This is the floor of a small quadcopter's body. From the board stack's centre, nose toward -y, it carries M3 standoffs at (±18, -102), (±27.5, ±33) and (±22, 104) mm, and a stack on a 30.5 mm square of M3 screws. Four upright arms, 4 mm thick and 32° off the x axis, stand on it over M3 screws at (±16.2, ±35.4) and drop through it from 5 mm further out; each brings 44 N in the plate's plane. Camera cheeks enter at (±11.8, -110) with tenons 6 × 1.6 mm, and the camera's leads pass at (0, -100). A 28 mm square video transmitter lies at (0, 86), a 12 × 18 mm receiver at (0, -54), and a tied capacitor, 12.5 mm in diameter, at (0, 50). Every gram counts, and 200 are needed a year.

The plate must hold four arms square and weigh little. I rout it from 1.6 mm woven glass-epoxy, which needs no tool and insulates the boards above it. At an arm screw, 44 N on 3 × 1.6 mm is 9 MPa, so stiffness and handling set the thickness.

The outline is narrow along the body and widens into four ears, about 75 mm across. Each ear holds its arm in an open slot 4.3 mm wide; the 0.3 mm of play covers the sheet's tolerance. The cheeks' slots have short cross slots at their ends, because a router can't cut square corners.

Windows along the middle save weight and let air to the boards, while the sheet stays whole across each pair of arm roots. The rear window is 22 mm wide, so the transmitter rests on a 3 mm ledge at each side. Two slots take the capacitor's tie. Four spare 2.2 mm holes lie in the front half.

The part in CadQuery (millimetres):

```python
"""Bottom plate."""

import math
import cadquery as cq

MOTOR_X, MOTOR_Y, ARM_ANGLE = 118, 99, 32
PLATE_T = 1.6  # stock glass-epoxy sheet
ARM_T = 4
M2_CLEAR = 2.2
M3_CLEAR = 3.2
MORTISE_PLAY = 0.3
RELIEF_R = 1.1
NOSE = [(0, -131.5, 5), (24.5, -112, 54)]
BOTTOM_OUTLINE = NOSE + [(24.5, -58, 10), (30.5, -52.5, 2), (38, -40.5, 3), (31, -27, 5), (25, -21, 8), (25, 21, 8), (31, 27, 5), (38, 40.5, 3), (30.5, 52.5, 2), (26.5, 58, 10), (26.5, 109, 4.5)]
NOSE_POST, WAIST_POST, TAIL_POST = (18, -102), (27.5, 33), (22, 104)
STANDOFFS = [(side * x, y) for x, y in (NOSE_POST, (WAIST_POST[0], -WAIST_POST[1]), WAIST_POST, TAIL_POST) for side in (1, -1)]
NOSE_WINDOW = [(-13, -69, 3), (0, -94, 6), (13, -69, 3)]
SPARE_HOLES = [(19.5, -92), (20, -55)]
LEAD_SLOT_Y, LEAD_SLOT = -100, (9, 3)  # camera leads
BOTTOM_WINDOWS = [(0, 20, 52), (83, 22, 40)]  # y, width and length; they save weight and let air to motor controller and video transmitter
WINDOW_R = 8
ROOT_SCREW_S = -120
NOTCH_S = -115
ROTORS = [("front right", -1, -1, 1, 43), ("rear left", 1, 1, 1, 43), ("front left", 1, -1, -1, -154), ("rear right", -1, 1, -1, 167)]
CAMERA_W = 22
CHEEK_TENON_Y, CHEEK_TENON_L = -110, 6
STACK_PITCH = 30.5
CAPACITOR_D = 12.5
CAPACITOR_Y = 50
TIE_W = 2.5
TIE_T = 1


def polar(radius, angle):
    return radius * math.cos(math.radians(angle)), radius * math.sin(math.radians(angle))


def both_sides(half):
    """A whole outline from its left half."""
    return half + [(-x, y, r) for x, y, r in reversed(half) if x]


def rounded(corners):
    """A plate through corners of x, y and radius."""
    arcs = []
    for before, (x, y, radius), after in zip(corners[-1:] + corners[:-1], corners, corners[1:] + corners[:1]):
        corner = cq.Vector(x, y)
        back = (cq.Vector(*before[:2]) - corner).normalized()
        ahead = (cq.Vector(*after[:2]) - corner).normalized()
        half_angle = back.getAngle(ahead) / 2
        setback = radius / math.tan(half_angle)
        middle = corner + (back + ahead).normalized() * (radius / math.sin(half_angle) - radius)
        arcs.append([(p.x, p.y) for p in (corner + back * setback, middle, corner + ahead * setback)])

    outline = cq.Workplane("XY").moveTo(*arcs[-1][2])
    for start, middle, end in arcs:
        outline = outline.lineTo(*start).threePointArc(middle, end)
    return outline.close().extrude(PLATE_T)


def mortise(length, width):
    """The slot for a tenon. For a thick one it has dog-bones, and for a thin one a short cross slot at each end, with round ends beyond the tenon's corners."""
    length, width = length + MORTISE_PLAY, width + MORTISE_PLAY
    slot = cq.Workplane("XY").rect(length, width).extrude(PLATE_T)
    if width > 3 * RELIEF_R:
        inset = 0.68 * RELIEF_R
        ends = (
            cq.Workplane("XY")
            .rect(length - 2 * inset, width - 2 * inset, forConstruction=True)
            .vertices()
            .circle(RELIEF_R)
            .extrude(PLATE_T)
        )
    else:
        ends = (
            cq.Workplane("XY")
            .pushPoints([(x * (length / 2 - RELIEF_R), 0) for x in (1, -1)])
            .slot2D(width + 2 * RELIEF_R, 2 * RELIEF_R, 90)
            .extrude(PLATE_T)
        )
    return slot.union(ends)


ARMS = [
    cq.Location(
        cq.Vector(side * MOTOR_X, end * MOTOR_Y, 0),
        cq.Vector(0, 0, 1),
        math.degrees(math.atan2(end * polar(1, ARM_ANGLE)[1], side * polar(1, ARM_ANGLE)[0])),
    )
    for _, side, end, _, _ in ROTORS
]
ROOTS = [(arm * cq.Location(cq.Vector(ROOT_SCREW_S, 0, 0))).toTuple()[0][:2] for arm in ARMS]
CHEEK_X = (CAMERA_W + PLATE_T) / 2


def body_plate(outline, windows):
    """The plate, with standoff holes, the arms' notches and screws, the cheeks' slots, and windows along the middle."""
    body = rounded(both_sides(outline))
    body = body.pushPoints(STANDOFFS + ROOTS).circle(M3_CLEAR / 2).cutBlind(PLATE_T)

    notch = mortise(40, ARM_T).val()
    for arm in ARMS:
        place = arm * cq.Location(cq.Vector(NOTCH_S + 20, 0, 0))
        body = body.cut(cq.Workplane(obj=notch.moved(place)))

    cheek_slot = mortise(CHEEK_TENON_L, PLATE_T).rotate((0, 0, 0), (0, 0, 1), 90)
    for x in (CHEEK_X, -CHEEK_X):
        body = body.cut(cheek_slot.translate((x, CHEEK_TENON_Y, 0)))

    for y, width, length in windows:
        window = (
            cq.Workplane("XY")
            .box(width, length, PLATE_T, centered=(True, True, False))
            .edges("|Z")
            .fillet(WINDOW_R)
        )
        body = body.cut(window.translate((0, y, 0)))
    return body


plate = (
    body_plate(BOTTOM_OUTLINE, BOTTOM_WINDOWS)
    .cut(rounded(NOSE_WINDOW))
    .rarray(STACK_PITCH, STACK_PITCH, 2, 2)
    .circle(M3_CLEAR / 2)
    .cutBlind(PLATE_T)
    .pushPoints([(side * x, y) for x, y in SPARE_HOLES for side in (1, -1)])
    .circle(M2_CLEAR / 2)
    .cutBlind(PLATE_T)
    .pushPoints([(0, LEAD_SLOT_Y)])
    .slot2D(*LEAD_SLOT)
    .cutBlind(PLATE_T)
    .pushPoints([(side * (CAPACITOR_D + TIE_T) / 2, CAPACITOR_Y) for side in (1, -1)])
    .slot2D(2 * TIE_W, 2 * RELIEF_R, 90)  # for the capacitor's tie
    .cutBlind(PLATE_T)
)

result = plate
```
